Between a robot's two decks is an open slot 50 mm high, through which a lidar looks out. I need a cover inside it that hides posts and cables without blocking the view. It stands on the lower deck; heights are from there, x and y from the robot's middle, y ahead.

The lidar is at (0, 185), scans at 29, and must see 230 degrees, centred ahead. To be enclosed:
- hexagonal posts, 19 across flats, at (±108, ±80)
- screw heads 13.6 across at (±112, ±52)
- a cable grommet 30 across at (150, -90)

Slim posts, 9.5 thick, stand outside at (±234, -30). A 12 mm drain hose leaves forward at x = 30, height 28. The deck has M3 threads at (±170, 30) and (±170, -160).

The cover carries no load, but gets wiped with disinfectant. Yearly need: 200.

The view decides the plan. With the front wall at y = 102 and corners rounded to 95, the lidar's lines graze the corners about 29 degrees behind square, so it sees a little over the 230 degrees asked. The cover is 442 wide, which leaves 8 to the slim posts, and 323 deep.

It is a pan with its floor on the deck and its open side up, 49 high, so 1 mm stays free under the upper deck. The floor gives the four M3 screws something to hold.

Thermoforming from 4.5 mm ABS suits so large and plain a shape. The walls are 3 thick and lean 1.1 degrees, and the lower edge has a radius of 6.

The floor is routed with 24 mm holes for the posts, whose corners measure 22, 18 for the screw heads and 35 for the grommet. One 16 mm hole in the front wall lets the hose through.

CAD program (build123d, mm):

```python
"""Core. The origin is the middle of the pan, at the deck: 59.5 behind the robot's middle."""

import math
from build123d import *

WALL = 3  # covers
EDGE_R = 6  # formed edges
DRAFT = 1.1  # degrees on the formed walls
LEAN = math.tan(math.radians(DRAFT))
SLOT_Z = 248
CORE_W, CORE_R, CORE_H = 442, 95, 49
CORE_FRONT = 102  # leaves the lidar 230 degrees of view
DECK_T = 3.42
CLEAR = {3: 3.4, 4: 4.5, 5: 5.5, 6: 6.6, 8: 9}  # clearance holes
UPPER_Z = 298
UPPER_TOP = UPPER_Z + DECK_T
POST_X = 108
POST_Y = 80
ROD_X = 112
ROD_Y = 52
HARNESS_AT = (150, -90)
HARNESS_D = 25
WASHER_FITTED = 1.6
DRAIN_AT = (30, 52)
DRAIN_L = 10
HOSE_HOLE = 16
FITTING_Z = UPPER_TOP - DRAIN_L - WASHER_FITTED
ELBOW_DROP = 14


def grid(at, pitch):
    """The corners of a rectangle of holes about a point; a pitch of 0 gives a pair."""
    return sorted({(at[0] + i * pitch[0] / 2, at[1] + j * pitch[1] / 2) for i in (-1, 1) for j in (-1, 1)})


def around(x, y):
    return grid((0, 0), (2 * x, 2 * y))


POSTS = around(POST_X, POST_Y)
RODS = [(side * ROD_X, y) for side in (1, -1) for y in (-ROD_Y, ROD_Y)]
CORE_SCREWS = grid((0, -65), (340, 190))


def stack(rows, ruled=True):
    """A loft through rounded rectangles: (z, width, depth, corner radius)."""
    with BuildPart() as part:
        for z, width, depth, radius in rows:
            with BuildSketch(Plane.XY.offset(z)):
                RectangleRounded(width, depth, radius)
        loft(ruled=ruled)
    return part.part


def row(z, width, depth, radius, inset):
    return z, width - 2 * inset, depth - 2 * inset, radius - inset


def level(part, z):
    """The edges that lie at one height."""
    return [e for e in part.edges() if all(abs(e.position_at(t).Z - z) < 0.01 for t in (0, 0.5, 1))]


def pan(width, depth, radius, height, inset=0, past=0):
    """A drafted pan, open side up; inset gives the room inside it."""
    with BuildPart() as part:
        add(stack([row(z, width, depth, radius, inset + (height - z) * LEAN) for z in (inset, height + past)]))
        fillet(level(part, inset), EDGE_R - inset)
    return part.part


CORE_Y = (CORE_FRONT - CORE_W / 2) / 2
CORE_PORT = Pos(DRAIN_AT[0], CORE_FRONT - CORE_Y, FITTING_Z - ELBOW_DROP - SLOT_Z) * Rot(-90, 0, 0)


def core_body(inset=0, past=0):
    return pan(CORE_W, CORE_W / 2 + CORE_FRONT, CORE_R, CORE_H, inset, past)


def core_cuts():
    with BuildSketch() as cuts:
        for points, d in ((POSTS, 24), (RODS, 18), ([HARNESS_AT], HARNESS_D + 10)):
            with Locations(*[(x, y - CORE_Y) for x, y in points]):
                Circle(d / 2)
    return cuts.sketch


with BuildPart() as part:
    add(core_body())
    add(core_body(WALL, 1), mode=Mode.SUBTRACT)
    extrude(core_cuts(), WALL + 1, mode=Mode.SUBTRACT)
    with Locations(*[(x, y - CORE_Y) for x, y in CORE_SCREWS]):
        Hole(CLEAR[3] / 2)
    with Locations(CORE_PORT):
        Cylinder(HOSE_HOLE / 2, 4 * WALL, mode=Mode.SUBTRACT)  # for the drain hose

result = part.part
```
